At the tip of a loader's arm an upright cross member has two jobs. It braces the arm's sides where brackets outside them carry the head's weight, and it holds the valves.

It stands on the tip plate, y = 0, between side plates whose inner faces are 291.3 mm apart; x counts from the middle. There is 118 mm of height.

The valve terminal, 130 x 50 mm, goes on the front with its middle at (-76, 52). Its two M5 screws are 118 mm apart. Its rear fittings fill 99 x 35 mm about that middle and must pass through. A sensor box, 72 x 66 mm, goes on the back at (36, 44), held by M5 screws from the front, 52 mm apart in height.

The brackets bring in up to 0.2 kN m from each side. 20 a year.

Everything mounts from one flat plate, so it is laser-cut from 6.35 mm mild steel and welded to the sides and the tip plate. It fills the 291.3 mm between the sides.

A height of 82 mm covers both units' mounting faces, which end at 77 mm, and leaves over 30 mm open above for hands and hoses.

The window for the fittings is 104 x 38 mm, so they pass with at least 1.5 mm to spare. It is also the weak point: a strip of 33 mm remains below it and 11 mm above. With 0.2 kN m these two see less than 50 MPa, even if the tip plate gave no help.

The terminal's screws have tapped M5 holes beside the window, because nuts behind would be hard to reach. The sensor box has threads of its own, so its two holes are plain, 5.5 mm.

The model, in build123d:

```python
"""Nose rib."""

from build123d import *

T6 = 6.35
CLEAR = {3: 3.4, 4: 4.5, 5: 5.5, 6: 6.6, 8: 9, 10: 11, 12: 13.5, 16: 17.5}


def row(count, pitch, middle=0):
    return [middle + (i - (count - 1) / 2) * pitch for i in range(count)]


ARM_W = 304
ARM_IN = ARM_W - 2 * T6
NOSE_RIB_H = 82
VALVES_X = -76
VALVES_H = 52
VALVES_SCREWS = row(2, 118)
IO_BOX = (36, 44)
IO_SCREWS = row(2, 52)
BASE = (Align.CENTER, Align.CENTER, Align.MIN)


def outline(*corners):
    """A closed sketch through corners (x, y) or (x, y, radius)."""
    with BuildSketch() as sketch:
        Polygon(*[c[:2] for c in corners], align=None)
        for x, y, radius in (c for c in corners if len(c) == 3):
            fillet(sketch.vertices().sort_by_distance((x, y, 0))[0], radius)
    return sketch.sketch


def oblong(w, h, radius=0, x=0, y=0):
    return outline(*[(x + i * w / 2, y + j * h / 2, radius)[:3 if radius else 2] for i, j in ((-1, -1), (1, -1), (1, 1), (-1, 1))])


def pad(sketch, height, start=0, plane=Plane.XY, mode=Mode.ADD):
    extrude(plane.offset(start).location * sketch, height, dir=plane.z_dir, mode=mode)


def pocket(sketch, height, start=0, plane=Plane.XY):
    pad(sketch, height, start, plane, Mode.SUBTRACT)


def posts(points, d, height, start=0, plane=Plane.XY, mode=Mode.ADD):
    with Locations(*[plane.offset(start).location * Pos(*p) for p in points]):
        Cylinder(d / 2, height, align=BASE, mode=mode)


def holes(points, d, height, start=0, plane=Plane.XY):
    posts(points, d, height, start, plane, Mode.SUBTRACT)


with BuildPart() as rib:
    pad(oblong(ARM_IN, NOSE_RIB_H, y=NOSE_RIB_H / 2), T6)
    pocket(oblong(104, 38, 4, VALVES_X, VALVES_H), T6)
    holes([(IO_BOX[0], IO_BOX[1] + h) for h in IO_SCREWS], CLEAR[5], T6)
    holes([(VALVES_X + x, VALVES_H) for x in VALVES_SCREWS], 5, T6)

result = rib.part
```
